New cylinders travel with open air ports, and dirt in them ruins the seals. We want a plug that a fitter pushes in by hand at the factory and the customer pulls out by hand, without tools. It never sees pressure.

The port is an M5 thread, 4.2 mm across its crests, with a 0.3 mm chamfer at the mouth and 5.5 mm of thread. The port's face is z = 0. The nearest edge of a label lies 7.25 mm from the port's axis along the cylinder. Across the cylinder there are 17.4 mm to the body's side, and the plug should not stick out beyond it, where it would catch in the carton.

Each cylinder has two ports, so we need 20,000 plugs a year, as cheap as possible.

Soft polyethylene yields to the thread, holds by friction and costs little, and moulding makes the plug in one shot.

The stem is 4.5 mm across at the top and 4 mm long. The 4.2 mm thread crests bite into it by up to 0.15 mm a side, enough to hold without screwing. It tapers by 1° and has a chamfered tip, so it starts easily. It is hollow, with walls of about 0.8 mm, which saves material and lets it give. A small cone under the flange seats in the port's chamfer and closes the mouth.

The flange is 11 mm across and stays clear of the label. A flat tab, 6.4 mm wide, reaches 15.8 mm from the axis, short of the body's side. Three ribs near its end give the fingers grip. The gate is at the end of the tab, away from the stem.

The model, in CadQuery:

```python
"""Port plug. The flange lies on z = 0, the stem points down, the pull tab along x."""

import math
import cadquery as cq

LEAD_IN = 0.3
M5 = (5, 0.8)
PLUG_FLANGE_D = 11
PLUG_WALL = 0.8
PLUG_STEM_D = 4.5  # the crests of the M5 thread, 4.2 across, bite into it
PLUG_STEM_L = 4
PLUG_DRAFT = 1
PLUG_TAB_L = 15.8
PLUG_TAB_W = 6.4
PLUG_RIB_R = 0.3
PLUG_RIB_PITCH = 1
PLUG_RIB_COUNT = 3
PLUG_RIB_INSET = 0.7


def tan(degrees):
    return math.tan(math.radians(degrees))


def revolved(points):
    """The solid of an outline of (radius, z) points, turned about z."""
    return cq.Workplane("XZ").polyline(points).close().revolve(360, (0, 0, 0), (0, 1, 0))


stem, taper, mouth = PLUG_STEM_D / 2, PLUG_STEM_L * tan(PLUG_DRAFT), M5[0] / 2 + LEAD_IN
cup, floor = stem - PLUG_WALL, PLUG_WALL - PLUG_STEM_L

tab = (
    cq.Workplane("XY")
    .box(PLUG_TAB_L, PLUG_TAB_W, PLUG_WALL, centered=(False, True, False))
    .edges("|Z and >X")
    .fillet(LEAD_IN)
)
shank = (
    revolved([(0, 0), (stem, 0), (stem - taper, -PLUG_STEM_L), (0, -PLUG_STEM_L)])
    .faces("<Z")
    .edges()
    .chamfer(LEAD_IN)
)
seat = revolved([(0, 0), (mouth, 0), (cup, cup - mouth), (0, cup - mouth)])  # seats in the port's chamfer
hollow = revolved([(0, PLUG_WALL), (M5[0] / 2, PLUG_WALL), (cup, -LEAD_IN), (cup - taper, floor), (0, floor)])
ribs = (
    cq.Workplane("XZ", origin=(0, 0, PLUG_WALL))
    .pushPoints([(PLUG_TAB_L - PLUG_RIB_INSET - k * PLUG_RIB_PITCH, 0) for k in range(PLUG_RIB_COUNT)])
    .circle(PLUG_RIB_R)
    .extrude(PLUG_TAB_W / 2 - LEAD_IN, both=True)
)

result = (
    cq.Workplane("XY")
    .circle(PLUG_FLANGE_D / 2)
    .extrude(PLUG_WALL)
    .union(tab)
    .union(shank)
    .union(seat)
    .cut(hollow)
    .union(ribs)
)
```
